The crew of a spraying drone opens its tank at every refill, in wet gloves. This is the lid.

- It screws onto a plastic neck with an outside thread of 196 mm diameter: trapezoidal, three starts, 12 mm lead, 2.2 mm deep, 16 mm high. Under the thread the neck is 191.2 mm in diameter for another 7 mm.
- A flat rubber gasket, 182 to 193 mm in diameter and 2 mm thick, seals on the neck's upper face. It must stay in the lid when the lid comes off.
- A strainer's rim, 180.4 mm in diameter, stands 1.4 mm above that face, inside the gasket.
- It should open in less than two turns, with one hand.
- It must keep 70 L from slopping out in flight.
- Sun, pesticides, -10 to 50 °C.
- Yearly need: 1,000.

An inside thread normally needs a mould core that unscrews. For 1,000 lids a year I mould the skirt plain, at the thread's minor diameter, and turn the thread afterwards. Polypropylene stands the chemicals and cuts cleanly. It must be an impact copolymer with UV stabiliser, for the plain kind goes brittle in the sun and at -10 °C.

The turned thread has 0.4 mm of radial play, so grit doesn't jam it. With a 12 mm lead and a 21 mm skirt the lid is free after about 1.6 turns. Above the thread a relief of 197.2 mm diameter runs right up to the top. A land left there at the moulded diameter, 0.6 mm smaller than a 193 mm gasket, wouldn't hold it safely: a rubber ring of this size can come out 1 mm small, and the thread reaches only 0.2 mm under its edge. The relief alone doesn't hold that gasket either: it can slip 2.1 mm aside and off the thread. I therefore ask the gasket's designer for 184 to 197 mm in diameter, still 2 mm thick, and this must be settled before the lid is made. The thread reaches 2.2 mm under the edge of the larger gasket and keeps it captive. Even if the gasket is 1 mm small and slips aside, the thread reaches 1.1 mm under it, and it stays 0.7 mm clear of the strainer's rim.

A solid rim would sink and warp. The skirt is therefore two walls, about 2.8 mm at their thinnest, with a groove between them, and the top is 3 mm thick with ribs at its edge.

For gloves there are six hollow lobes, 13 mm high, to push against, and 18 ribs round the 226 mm rim. A ring stands in the middle.

CAD program (build123d, mm):

```python
"""Filler lid. A ribbed rim, six grip lobes and a ring in the middle. Its three-start thread lets go in a turn and a half. z = 0 is the underside of its top, 1.7 above the neck's upper face when the lid is shut."""

import math
from collections import namedtuple
from build123d import *

FILLER_D = 196
LID_D = 226
SQUEEZE = 0.3  # of each rubber gasket
UP = (0, 0, 1)
CUT = Mode.SUBTRACT


def sin(a):
    return math.sin(math.radians(a))


def cos(a):
    return math.cos(math.radians(a))


def tan(a):
    return sin(a) / cos(a)


def polar(r, a, centre=(0, 0)):
    return (centre[0] + r * cos(a), centre[1] + r * sin(a))


def outline(points, plane=Plane.XY):
    """A closed sketch; a third number rounds that corner."""
    area = sum(a[0] * b[1] - a[1] * b[0] for a, b in zip(points, [*points[1:], points[0]]))
    with BuildSketch(plane) as sketch:
        Polygon(*[p[:2] for p in (points if area > 0 else points[::-1])], align=None)
        for x, y, r in (p for p in points if len(p) > 2):
            fillet(sketch.vertices().sort_by_distance((x, y, 0))[0], r)
    return sketch.sketch


def revolved(points):
    return Solid.revolve(outline(points, Plane.XZ).face(), 360, Axis.Z)


def spun(points, at=Location(), mode=Mode.ADD):
    """Revolves an outline of (radius, height) about the z axis of at."""
    add(revolved(points).moved(at), mode=mode)


def rib(a, b, t, z0, z1, draft=1, shorter=0, mode=Mode.ADD):
    """A drafted wall from a to b, t thick at z0; at z1 it ends so much short of b."""
    a, b = Vector(*a), Vector(*b)
    along, lean = (b - a).normalized(), abs(z1 - z0) * tan(draft)
    across = Vector(-along.Y, along.X)
    rims = [Wire.make_polygon([p + across * s * w + Vector(0, 0, z) for p, s in ((start, 1), (start, -1), (end, -1), (end, 1))])
            for z, w, start, end in ((z0, t / 2, a, b), (z1, t / 2 - lean, a + along * lean, b - along * (lean + shorter)))]
    add(Solid.make_loft(rims, True), mode=mode)


FILLER_LEAD, FILLER_STARTS, FILLER_DEPTH, FILLER_PLAY, FLANK_ANGLE = 12, 3, 2.2, 0.4, 30  # the lid's trapezoidal thread
LID_SEAL, LID_SKIRT, LID_WALL, LID_RELIEF, CAP_TAPER = 2, 21, 3, 8.5, 0.25  # the relief above the thread takes the gasket, 184 to 197 across
LID_ROOT = FILLER_D / 2 + FILLER_PLAY
LID_MINOR = LID_ROOT - FILLER_DEPTH
Groove = namedtuple("Groove", "root crest tip z")  # radii, width at the root, and where one start crosses the x axis
LID_GROOVE = Groove(LID_ROOT, LID_MINOR, 1.4, FILLER_LEAD / FILLER_STARTS / 2 - LID_SEAL + SQUEEZE)  # 0.2 of play on each flank


def threaded_band(points, groove):
    """A revolved band with the groove of each start cut into it, turn by turn."""
    out = groove.crest + math.copysign(0.2, groove.crest - groove.root)
    half = groove.tip / 2 + abs(out - groove.root) * tan(FLANK_ANGLE / 2)
    section = outline([(groove.root, -groove.tip / 2), (out, -half), (out, half), (groove.root, groove.tip / 2)], Plane.XZ).face()
    turn = Solid.sweep(section, Wire([Edge.make_helix(FILLER_LEAD, FILLER_LEAD, groove.root)]), is_frenet=True)
    with BuildPart() as band:
        spun(points)
        for k in range(-3 * FILLER_STARTS, 1):
            add(turn.moved(Pos(0, 0, groove.z + k * FILLER_LEAD / FILLER_STARTS)), mode=CUT)
    return band.part


def cap_bore(minor, root, skirt, threaded):
    """It is moulded at the thread's minor radius; above the thread it is turned out right up to the top, so that the gasket is captive."""
    return [(root, 0), (root, -skirt)] if threaded else [(minor, 0), (minor + CAP_TAPER, -skirt)]


threaded = True

r, rim, start = LID_ROOT + 0.2, LID_D / 2 - 3, LID_RELIEF
with BuildPart() as lid:
    spun([(0, 0), *cap_bore(LID_MINOR, r, LID_SKIRT, threaded), (rim, -LID_SKIRT), (rim - 0.4, -4, 5), (rim - 6, LID_WALL, 4), (31.5, LID_WALL), (31, 23), (28.5, 23), (28.2, LID_WALL), (0, LID_WALL)])
    with PolarLocations(0, 18):
        rib((rim - 2.4, 0), (LID_D / 2, 0), 9, -LID_SKIRT, -3, 1, 1.5)
        rib((r + 1, 0), (rim + 0.6, 0), 3.4, -4, LID_WALL + 1.5, 1, 4)
        rib((r - 8, 0), (r + 2, 0), 3.2, LID_WALL - 1, LID_WALL + 1.4)
    spun([(r + 2.6, -LID_SKIRT), (r + 2.9, 0), (rim - 7, 0, 1), (rim - 3.2, -5, 3), (rim - 2.8, -LID_SKIRT)], mode=CUT)
    for a in range(10, 360, 60):
        lobe = [(*polar(d, a + s * off), 5) for d, off, s in ((42, 14, -1), (r - 10, 17, -1), (r - 10, 17, 1), (42, 14, 1))]
        extrude(outline(lobe, Plane.XY.offset(LID_WALL)), 13, dir=UP, taper=10)
        hollow = [(*polar(d, a + s * off), 3) for d, off, s in ((45, 11, -1), (r - 13, 14.6, -1), (r - 13, 14.6, 1), (45, 11, 1))]
        extrude(outline(hollow), 13, dir=UP, taper=10, mode=CUT)
    if threaded:
        add(threaded_band([(r + 1, -start), (LID_MINOR + CAP_TAPER * start / LID_SKIRT, -start), (LID_MINOR + CAP_TAPER, -LID_SKIRT), (r + 1, -LID_SKIRT)], LID_GROOVE))

result = lid.part
```
